A belt drive is tensioned by drawing its countershaft housing along a flat platform, and this piece is the fixed point that the M5 draw screw pulls against. Measured from the shaft's middle position along the line of pull, the housing's round foot ends at 44 mm and has an M5 thread in its edge, 5 mm above the platform; it slides 4 mm each way, and the platform has two M5 threads at 58.35 mm, 14 mm to each side of the line. The pull is about 420 N, two belt runs at half the peak pull of 419 N, it acts until the housing is clamped, and 80 pieces are needed a year.

Two screws down and one across fit in a plain bar, so this is 12.7 mm square 6061 stock, sawn 44 mm long and drilled. No face needs milling.

The cross hole lies 5 mm above the underside, in line with the thread in the foot, so the screw pulls straight. An M5 cap head, 8.5 mm across, then still clears the platform by 0.75 mm. All three holes are plain, 5.5 mm: the threads are in the neighbours, and the draw screw must turn freely.

Centred at 58.35 mm, the block's near face stands at 52 mm. That leaves 8 mm to the foot in the middle position and 4 mm at the tight end, so they never touch.

Two M5 at about 5 kN each hold 2 x 5 x 0.15 = 1.5 kN by friction, over three times the pull. The length leaves 8 mm beyond each hole's centre.

CAD program (build123d, mm):

```python
"""Jack block. The origin is its centre, 58.35 mm from the shaft's middle position and 6.35 mm above the platform; x points along the pull, away from the shaft."""

from collections import namedtuple
from build123d import *

DOWN = (0, 0, -1)
LEFT = (-1, 0, 0)
SIDES = (1, -1)
CLEAR = {3: 3.4, 4: 4.5, 5: 5.5, 6: 6.6, 8: 9, 10: 11}
COUNTER_FOOT_R, TAKE_UP, JACK_W, JACK_L, JACK_Z = 44, 4, 12.7, 44, 5  # the countershaft's housing slides along the output belt, by TAKE_UP each way
Drilling = namedtuple("Drilling", "at along d depth tap sink pitch", defaults=[0])  # tap: the thread's depth


def plain(points, along, d, depth, sink=0):
    return [Drilling(p, along, d, depth, 0, sink) for p in points]


def drill(holes):
    cutters = []
    for hole in holes:
        plane = Plane(hole.at, z_dir=hole.along)
        cutters.append(Solid.make_cylinder(hole.d / 2, (hole.tap or hole.depth) + 0.5, plane.offset(-0.5)))
        if hole.depth > hole.tap > 0:
            cutters.append(Solid.make_cylinder(round(hole.d - hole.pitch, 1) / 2, hole.depth, plane))
        if hole.sink:
            cutters.append(Solid.make_cone(hole.sink / 2, hole.d / 2, (hole.sink - hole.d) / 2, plane))
    for group in {round(c.volume, 1) for c in cutters}:
        add([c for c in cutters if round(c.volume, 1) == group], mode=Mode.SUBTRACT)


JACK_X = COUNTER_FOOT_R + 2 * TAKE_UP + JACK_W / 2
JACK_SCREWS = [(JACK_X, side * 14) for side in SIDES]
JACK_HOLES = [*plain([(0, y, JACK_W / 2) for _, y in JACK_SCREWS], DOWN, CLEAR[5], JACK_W), *plain([(JACK_W / 2, 0, JACK_Z - JACK_W / 2)], LEFT, CLEAR[5], JACK_W)]

with BuildPart() as jack:
    Box(JACK_W, JACK_L, JACK_W)
    drill(JACK_HOLES)

result = jack.part
```
